Six small razor blades have to be carried round a vertical motor hub under a mower. Datum: the hub's lower face; z up.

- Hub: flange 35 mm across and 5 high, with M4 threads on a radius of 12.5 at three places. A 12 mm washer with an M4 screw hangs under its middle.
- Blades: pivots on a radius of 78 mm, cutting plane at z -9. Each swings freely on a shoulder screw with 1 mm of shoulder and 7 of M4 thread, and is changed by the owner.
- No screw head at the middle may hang as low as the blades.
- Room: z +0.5 beyond a radius of 37, +6 inside it. The next disc's blades pass at a radius of 93.
- 2,800 rpm; each blade pulls with 17 N. The motor brakes with 0.3 N m and must stop it within 2 s.
- Stones, wet grass. 120,000 a year.

Braking sets a limit on inertia: 0.3 N m x 2 s / 293 rad/s = 0.002 kg m². A moulding in PA6-GF30 stays far below it, and one shot gives the dish, bosses and centring ring.

The middle is 3 mm thick and sits against the hub. From there the disc slopes down to a flat outer ring, so the screw heads lie up in the dish, above the ring's underside, and don't drag in the grass. A low ring of 35.4 mm bore centres it on the flange.

The disc ends at a radius of 87 mm, 6 short of the neighbouring blades, with a small upstand that stiffens the edge. Six bosses, 11 mm across and 7 high, stand at the pivots. Their 5 mm holes take threaded metal inserts, since owners will undo these screws many times. The bosses' feet reach 1 mm below the disc, so a blade can turn right round beneath it.

CAD program (FreeCAD, mm):

```python
"""Disc, z up. The hub's lower face, the brief's datum, lies at z 69 here."""

import math
import FreeCAD as App
import Part
from FreeCAD import Vector

CUT_HEIGHT = 60
BLADES = 6
BLADE_R = 78
DISC_R, BLADE_BOSS = BLADE_R + 9, 7
DISC_PCR = 12.5


def slope(degrees):
    return math.tan(math.radians(degrees))


def profile(corners):
    """A half section (r, z) to revolve about z."""
    points = [Vector(r, 0, z) for r, z in corners]
    return Part.Face(Part.makePolygon(points + points[:1]))


def pin(d, z0, z1, taper=0, at=(0, 0)):
    """A boss or a hole: d across at z0, narrowing toward z1."""
    base, axis, length = Vector(*at, z0), Vector(0, 0, z1 - z0), abs(z1 - z0)
    if taper:
        return Part.makeCone(d / 2, d / 2 - length * slope(taper), length, base, axis)
    return Part.makeCylinder(d / 2, length, base, axis)


def polar(radius, count, start=0):
    """Points (x, y) evenly spaced on a circle about z."""
    angles = [math.radians(start + k * 360 / count) for k in range(count)]
    return [(radius * math.cos(a), radius * math.sin(a)) for a in angles]


DISC_Z, HUB_Z = CUT_HEIGHT + 0.8, (69, 74, 79)

disc = profile([(6.5, 66), (24, 66), (56, DISC_Z + 1), (DISC_R, DISC_Z + 1), (DISC_R - 0.2, 67), (DISC_R - 2.2, 67), (DISC_R - 2.4, DISC_Z + 4), (56.3, DISC_Z + 4), (24.3, HUB_Z[0]), (20, HUB_Z[0]), (19.8, 71), (17.8, 71), (17.7, HUB_Z[0]), (6.6, HUB_Z[0])]).revolve(Vector(0, 0, 0), Vector(0, 0, 1), 360)

bosses, holes = [], []
for at in polar(BLADE_R, BLADES):
    bosses += [pin(11, DISC_Z + 1, DISC_Z + BLADE_BOSS, 2, at), pin(11, DISC_Z + 1, DISC_Z, 10, at)]
    holes.append(pin(5, DISC_Z, DISC_Z + BLADE_BOSS, at=at))
for at in polar(DISC_PCR, 3, 30):
    holes.append(pin(4.4, 65, 70, at=at))

disc = disc.multiFuse(bosses).removeSplitter()
disc = disc.cut(holes).removeSplitter()

result = disc
Part.show(result)
```
